Welders fix up to 300 kg level, or 150 kg tilted, to this turntable, with M12 T-bolts to DIN 787 (heads 22 mm square, 8 mm high) or in a chuck, which has a centring lip, 240 to 250 mm across and 3 mm high, and three M12 screws on a 280 mm circle. Underneath, a spindle flange of 250 mm has a 110 mm spigot, 4 mm high, and eight M8 threads on a 220 mm circle; a fixed guard lies 2.5 mm below the table, out to 153 mm radius over most of its round; and a brush that returns 300 A of welding current rubs on the underside between 207 and 242 mm radius. An 80 mm passage must stay open through the middle, a torch post stands 364 mm from the axis, and 300 tables are needed a year.

The table is a disc of S235, 500 × 15 mm, turned, with milled slots. Its diameter just takes in the brush's track. Steel carries the current, and the disc is only blackened, as paint would insulate it.

**T-slots:** three, 14 mm wide. Each is widened from below to 23 mm, 9 mm deep, so the bolts' heads lie sunk and pass over the guard; 6 mm of steel hold them. The slots are closed, and bolts enter from beneath, outside the guard. The widened part runs from 128.5 to 201.5 mm radius, between the spindle's flange and the brush's track.

**Centring:** a 110 mm recess, 4.5 mm deep, fits over the spigot, and a groove 3.5 mm deep takes the chuck's lip. Both are deeper than what enters them, so the flat faces meet. Three fine rings on top help to centre work by eye.

The eight M8 screws are sunk 9 mm, below the work face. The bore is 90 mm.

The model, in FreeCAD:

```python
"""Table."""

from math import cos, radians, sin
import FreeCAD as App
import Part
from FreeCAD import Vector

CLEAR = {3: 3.4, 4: 4.5, 5: 5.5, 6: 6.6, 8: 9, 10: 11, 12: 13.5}
TABLE_D = 500
TABLE_T = 15
THROUGH_BORE = 90
TABLE_RINGS, RING_W, RING_DEPTH = (100, 150, 200), 2, 0.5
TABLE_PCD, FLANGE_SINK_D, FLANGE_SINK = 220, 15, 9  # counterbores for ISO 4762 M8
REGISTER_D = 250
REGISTER_GROOVE_W = 6
REGISTER_GROOVE = 3.5
SLOT_W, SLOT_HEAD_W, SLOT_HEAD_H, SLOT_FROM, SLOT_TO, SLOT_ANGLES = 14, 23, 9, 140, 190, (60, 180, 300)  # for DIN 787 M12 T-bolts
SPIGOT_D = 110
RECESS_H = 4.5
CHUCK_PCD = 280


def polar(r, angle):
    return r * cos(radians(angle)), r * sin(radians(angle))


def circle_of(pcd, count, start=0):
    return [polar(pcd / 2, start + 360 * k / count) for k in range(count)]


def turned(points):
    """A turned piece about z from the (radius, z) corners of its half section."""
    corners = [Vector(r, 0, z) for r, z in points]
    face = Part.Face(Part.makePolygon(corners + corners[:1]))
    return face.revolve(Vector(0, 0, 0), Vector(0, 0, 1), 360)


TABLE_SCREWS = circle_of(TABLE_PCD, 8, 22.5)


def table_slot(width, height):
    r = width / 2
    a, b = Vector(SLOT_FROM, -r, 0), Vector(SLOT_TO, -r, 0)
    c, d = Vector(SLOT_TO, r, 0), Vector(SLOT_FROM, r, 0)
    wire = Part.Wire([
        Part.LineSegment(a, b).toShape(),
        Part.Arc(b, Vector(SLOT_TO + r, 0, 0), c).toShape(),
        Part.LineSegment(c, d).toShape(),
        Part.Arc(d, Vector(SLOT_FROM - r, 0, 0), a).toShape(),
    ])
    return Part.Face(wire).extrude(Vector(0, 0, height))


table = turned([
    (SPIGOT_D / 2 + 0.5, 0),
    (TABLE_D / 2 - 1, 0),
    (TABLE_D / 2, 1),
    (TABLE_D / 2, TABLE_T - 1),
    (TABLE_D / 2 - 1, TABLE_T),
    # register groove
    (REGISTER_D / 2 + 0.5, TABLE_T),
    (REGISTER_D / 2, TABLE_T - 0.5),
    (REGISTER_D / 2, TABLE_T - REGISTER_GROOVE),
    (REGISTER_D / 2 - REGISTER_GROOVE_W, TABLE_T - REGISTER_GROOVE),
    (REGISTER_D / 2 - REGISTER_GROOVE_W, TABLE_T),
    # bore and spigot recess
    (THROUGH_BORE / 2 + 1, TABLE_T),
    (THROUGH_BORE / 2, TABLE_T - 1),
    (THROUGH_BORE / 2, RECESS_H),
    (SPIGOT_D / 2, RECESS_H),
    (SPIGOT_D / 2, 0.5),
])

for r in TABLE_RINGS:  # centring rings
    base = Vector(0, 0, TABLE_T - RING_DEPTH)
    ring = Part.makeCylinder(r + RING_W / 2, 1, base).cut(Part.makeCylinder(r - RING_W / 2, 1, base))
    table = table.cut(ring)

for angle in SLOT_ANGLES:  # the bolts' heads lie sunk in the underside, and pass over the guard
    for width, height in ((SLOT_W, TABLE_T), (SLOT_HEAD_W, SLOT_HEAD_H)):
        table = table.cut(table_slot(width, height).rotated(Vector(0, 0, 0), Vector(0, 0, 1), angle))

for x, y in circle_of(CHUCK_PCD, 3):
    table = table.cut(Part.makeCylinder(12 / 2, TABLE_T, Vector(x, y, 0)))

for x, y in TABLE_SCREWS:
    table = table.cut(Part.makeCylinder(CLEAR[8] / 2, TABLE_T, Vector(x, y, 0)))
    table = table.cut(Part.makeCylinder(FLANGE_SINK_D / 2, FLANGE_SINK, Vector(x, y, TABLE_T - FLANGE_SINK)))

result = table
Part.show(result)
```
